A mains inlet sits low at the back of a bench instrument, below air vents through which water can drip. One piece must hold the inlet and keep drips off its live terminals. Measure from the inlet flange's front plane, the instrument's middle and the floor's top.

- Inlet: flange 66 x 40 mm, centre 21 mm up; body 46 x 26 mm, reaching 40 mm forward to its terminals; two M3 threads 28 mm either side.
- Floor: two M4 threads 28 mm forward, 33 mm either side, screwed from above.
- A round wall behind limits the piece to 44 mm either side at the flange plane.
- Plugging in pushes forward with 50 N, 6 mm above the floor.
- 150 a year.

Holding and roofing can be one strip of sheet, so the bracket is laser-cut from 2 mm galvanised steel and bent twice into a C. No coating step is needed.

The foot and upright are 76 mm wide. That leaves 8 mm of metal outside the inlet's screws and stays inside the round wall. The opening of 47 x 27 mm clears the inlet's body by 0.5 mm all round.

Above the flange the sheet narrows to 52 mm and turns forward as the roof. It is 3 mm wider than the body on each side, and reaches 54 mm forward, 14 mm past the terminals. Its underside lies 15 mm over the body, which leaves room for the wires. The floor screws' heads begin 29 mm from the middle and the roof ends at 26, so a driver reaches them from above.

Plugging in stresses the lower bend by 50 x 6/(76 x 2²/6) = 6 MPa.

CAD program (CadQuery, mm):

```python
"""Inlet bracket."""

import cadquery as cq

RIM_Z = 15
FLOOR_T = 8
FLOOR_Z = RIM_Z + FLOOR_T
INLET, INLET_Z, INLET_X, INLET_CAN = (66, 40, 8), 44, 200, (46, 26, 40)
INLET_SCREW_Y, BRACKET_T, BRACKET_W, BRACKET_FOOT, DRIP_ROOF = 28, 2, 76, 36, (54, 52, 50)  # the roof's length, width and height over the floor plate
ENDWISE = "YZ"  # its z runs to the rear


def bent(width, thickness, radius, outer, inner, *points):
    """A bent sheet from its sharp section, rounded at the outer and inner corner."""
    return (
        cq.Workplane("XZ", origin=(0, width / 2, 0))
        .polyline(points)
        .close()
        .extrude(width)
        .edges(cq.selectors.NearestToPointSelector((outer[0], 0, outer[1])))
        .fillet(radius + thickness)
        .edges(cq.selectors.NearestToPointSelector((inner[0], 0, inner[1])))
        .fillet(radius)
    )


BRACKET_SCREWS = [(INLET_X - BRACKET_FOOT + 8, y) for y in (-33, 33)]

middle, (long, wide, high) = INLET_Z - FLOOR_Z, DRIP_ROOF
shoulder = middle + INLET[1] / 2
top, under = high + BRACKET_T / 2, high - BRACKET_T / 2

foot = bent(
    BRACKET_W, BRACKET_T, BRACKET_T, (0, 0), (-BRACKET_T, BRACKET_T),
    (-BRACKET_FOOT, 0), (0, 0), (0, shoulder),
    (-BRACKET_T, shoulder), (-BRACKET_T, BRACKET_T), (-BRACKET_FOOT, BRACKET_T),
)
roof = bent(
    wide, BRACKET_T, BRACKET_T, (0, top), (-BRACKET_T, under),
    (0, shoulder), (0, top), (-long, top),
    (-long, under), (-BRACKET_T, under), (-BRACKET_T, shoulder),
)

opening = (
    cq.Workplane(ENDWISE)
    .center(0, middle)
    .rect(INLET_CAN[0] + 1, INLET_CAN[1] + 1)
    .extrude(-BRACKET_T)
    .edges("|X")
    .fillet(2)
)
inlet_screws = (
    cq.Workplane(ENDWISE)
    .pushPoints([(-INLET_SCREW_Y, middle), (INLET_SCREW_Y, middle)])
    .circle(1.7)
    .extrude(-BRACKET_T)
)
foot_screws = (
    cq.Workplane("XY")
    .pushPoints([(x - INLET_X, y) for x, y in BRACKET_SCREWS])
    .circle(4.5 / 2)
    .extrude(BRACKET_T)
)

result = foot.union(roof).cut(opening).cut(inlet_screws).cut(foot_screws)
```
